- Passes the lift of a screw nut to the carriage of a robot's screen; one per robot, 200 a year.
- Datum: screw axis, y back, z = 0 on top of the nut's flange. The nut's body is 26 mm in diameter and 26 high; its flange is 48 across, 30 over flats and 10 thick.
- Going down, the block may only rest on the flange, so that a caught hand bears the head's 125 N and no more. It may rise 20 mm off the nut but not further, and must keep the nut from turning.
- Two 6.6 mm holes in the flange at x = ±18.
- A switch, 5 mm in diameter and 30 long, must feel the flange.
- Carriage: front face at y = −20, a notch 50 wide, M5 threads at x = ±32, z = 15.
- A fixed plate lies at y = 18. Inductive sensors face the block from x = 26, range 4 mm.
- A jam upward can bring 450 N.

The joint must push but never pull, until 20 mm of lift-off. So the block sits loose on the flange, with a 26.5 mm bore round the 26 mm nut. Two M5 shoulder screws hang from it through the flange. They keep the nut from turning and their heads catch it after 20 mm.

I mill it from aluminium 6061 and anodise it. The bores have to be parallel for the block to slide, and the sensors need metal to see. At 48 mm wide its flank passes 2 mm from them. The body is 36 mm deep and ends 2 mm before the fixed plate, which leaves 2.75 mm of wall behind the bore.

Ears 80 mm wide and 8 mm thick lie on the carriage's front, with the body in the notch. In a jam, 450 N at 20 mm makes 9 N m. Over half the 30 mm height that is 600 N, or 300 N per M5 screw. The switch stands at (−15, 11), over the flange, in a bore as long as itself.

The model, in build123d:

```python
"""Nut block. It rests on the nut's flange: what is caught under the head bears its 125 N and no more, and the switch opens. Two shoulder screws keep the nut from turning, and the head from rising more than 20 off it."""

from build123d import *

PITCH = {3: 0.5, 4: 0.7, 5: 0.8, 6: 1.0, 8: 1.25}
TAP_DRILL = {3: 2.5, 4: 3.3, 5: 4.2, 6: 5.0, 8: 6.8}
CLEAR = {3: 3.4, 4: 4.5, 5: 5.5, 6: 6.6, 8: 9.0}
PLATE_Y = 24
RAIL_H = 28
CARRIAGE_T = 10
CARRIAGE_Y = PLATE_Y - RAIL_H - CARRIAGE_T
SCREW_Y = 6
NUT_BORE = 26.5
NUT_HOLES = 18
NUT_BLOCK = (48, 36, 30)
NUT_EAR = (80, 8)
NUT_SCREW_X = 32
NUT_BOLT = (6, 5, 9.5)
NUT_TAP = 12
LIFT_SWITCH_D = 5
LIFT_SWITCH_AT = (-15, 11)
LOW = (Align.CENTER, Align.CENTER, Align.MIN)
HIGH = (Align.CENTER, Align.CENTER, Align.MAX)
UP = (0, 0, 1)
DOWN = (0, 0, -1)
BACK = (0, 1, 0)


def both(*points):
    """The points and their mirror images in x."""
    return [(s * p[0], *p[1:]) for p in points for s in (1, -1)]


def facing(point, way):
    """A place at the point, with its z along the way."""
    return Location(Plane(origin=point, z_dir=way))


def lathed(profile):
    """A solid of revolution about z from (radius, height) corners."""
    return Solid.revolve(Face(Wire.make_polygon([(r, 0, z) for r, z in profile])), 360, Axis.Z)


def tapped(size, depth):
    """A blind tapped hole down from z = 0, drilled four pitches deeper."""
    end = -depth - 4 * PITCH[size]
    return lathed([(0, 0), (size / 2, 0), (size / 2, -depth), (TAP_DRILL[size] / 2, -depth), (TAP_DRILL[size] / 2, end), (0, end)])


BLOCK_Y = (CARRIAGE_Y - SCREW_Y, PLATE_Y - SCREW_Y)  # the carriage's front face and the fixed plate, from the screw's axis


def nut_block_outline():
    (width, depth, _), (ears, thick), front = NUT_BLOCK, NUT_EAR, BLOCK_Y[0]
    right = [(ears / 2, front - thick), (ears / 2, front), (width / 2, front), (width / 2, front + depth)]
    with BuildSketch() as outline:
        Polygon(*right, *[(-x, y) for x, y in reversed(right)], align=None)
    return outline.sketch


height = NUT_BLOCK[2]
with BuildPart() as piece:
    extrude(nut_block_outline(), amount=height, dir=UP)
    Cylinder(NUT_BORE / 2, height, align=LOW, mode=Mode.SUBTRACT)
    with Locations(*[facing((x, y, 0), DOWN) for x, y in both((NUT_HOLES, 0))]):
        add(tapped(NUT_BOLT[1], NUT_TAP), mode=Mode.SUBTRACT)
    with Locations(LIFT_SWITCH_AT):
        Cylinder(LIFT_SWITCH_D / 2 + 0.05, height, align=LOW, mode=Mode.SUBTRACT)
    with Locations(*[facing((x, BLOCK_Y[0], z), BACK) for x, z in both((NUT_SCREW_X, height / 2))]):
        Cylinder(CLEAR[5] / 2, NUT_EAR[1], align=HIGH, mode=Mode.SUBTRACT)

result = piece.part
```
